Cables run through the middle of a robot's forearm joint, inside a fast hollow shaft that sits in grease. Please design the fixed sleeve between the two. All lengths are forward from the rear face of an aluminium housing wall.

The wall is 14 mm thick and has a 46 mm H7 bore on the joint's axis. The sleeve goes in from behind, after the gearing. A motor's flank lies 25 mm from the axis behind the wall. The hollow shaft, 48 mm in bore, runs from 19 to 80 mm at up to 2,500 rpm. A 45 x 62 x 7 lip seal sits from 82 to 89 mm and turns with the forearm, ±180° at up to 50 rpm.

Inside pass a 28 mm pipe and, beside it, leads of up to 5 mm, which twist with the joint. 300 a year.

The seal fixes the outside at 45 mm and the cables fix the bore. Pipe and leads need 28 + 2 × 5 = 38 mm, and I add 2 mm so that they can move: 40 mm. That leaves a 2.5 mm wall, which is enough for a sleeve that carries no load. The spinning shaft clears it by 1.5 mm all round.

I turn it from 6061-T6 bar, 98 mm long. Plain aluminium would wear under the lip, so the tube is hard anodised, 40 µm thick. The press seat is masked, to keep its size. It is 46.07 mm across and holds in the wall by interference.

A 3 mm flange stops it against the wall's rear face. At 49 mm across it just passes the motor's flank, by 0.5 mm. The front end tapers, so that it enters the seal. The lip faces the grease, so the tube meets its edge first, and a 45 mm shaft wants a lead-in down to about 41.6 mm: an end of 43.4 mm would be 1.8 mm too wide and could turn the lip. The taper therefore runs from 45 mm across at 91 mm to 41.6 mm at the end. That leaves a 0.8 mm wall there; with 3 mm for the cables to move, and so a 41 mm bore, it would be only 0.3 mm. Both mouths of the bore are chamfered for the cables, the rear one by 0.5 mm and the front one, in its thin wall, by 0.3 mm.

The model, in build123d:

```python
"""J4 guide tube."""

import math
from build123d import *

LEAD_IN = 0.5


def point(axis, spot, level):
    u, v = spot[:2]
    return Vector({"X": (level, u, v), "Y": (u, level, v), "Z": (u, v, level)}[axis])


def way(axis, sign=1):
    return point(axis, (0, 0), math.copysign(1, sign))


def turned(axis, profile, spot=(0, 0)):
    """A body of revolution from a closed profile of (radius, level)."""
    face = Face(Wire.make_polygon([point(axis, (spot[0], spot[1] + r), level) for r, level in profile]))
    return Solid.revolve(face, 360, Axis(point(axis, spot, 0), way(axis)))


def broken(profile, size=LEAD_IN):
    """A profile with a chamfer on each outside corner that is square."""
    area = sum(a[0] * b[1] - a[1] * b[0] for a, b in zip(profile, profile[1:] + profile[:1]))
    out = []
    for a, b, c in zip(profile[-1:] + profile, profile, profile[1:] + profile[:1]):
        come, go = Vector(b) - Vector(a), Vector(c) - Vector(b)
        if b[0] and come.cross(go).Z * area > 0 and abs(come.dot(go)) < 1e-6 and min(come.length, go.length) > 2.2 * size:
            out += [tuple(Vector(b) - come.normalized() * size)[:2], tuple(Vector(b) + go.normalized() * size)[:2]]
        else:
            out.append(b)
    return out


def machine(cuts):
    """Takes the cuts out of the part that is being built."""
    for cut in cuts:
        add(cut.solids(), mode=Mode.SUBTRACT, clean=False)


GUIDE_D = 46
GUIDE_BORE = 40
J4_SEAL = (45, 62, 7)
GUIDE_TUBE = broken([(GUIDE_BORE / 2, -3), (24.5, -3), (24.5, 0), (GUIDE_D / 2 + 0.035, 0), (GUIDE_D / 2 + 0.035, 13), (J4_SEAL[0] / 2, 16), (J4_SEAL[0] / 2, 91), (J4_SEAL[0] / 2 - 1.7, 95),
                     (GUIDE_BORE / 2 + 0.3, 95), (GUIDE_BORE / 2, 94.7)])  # the seal's lead-in leaves a thin end, with a smaller chamfer
profile = GUIDE_TUBE
cuts = ()

with BuildPart() as piece:
    add(turned("Z", profile))
    machine(cuts)

result = piece.part
```
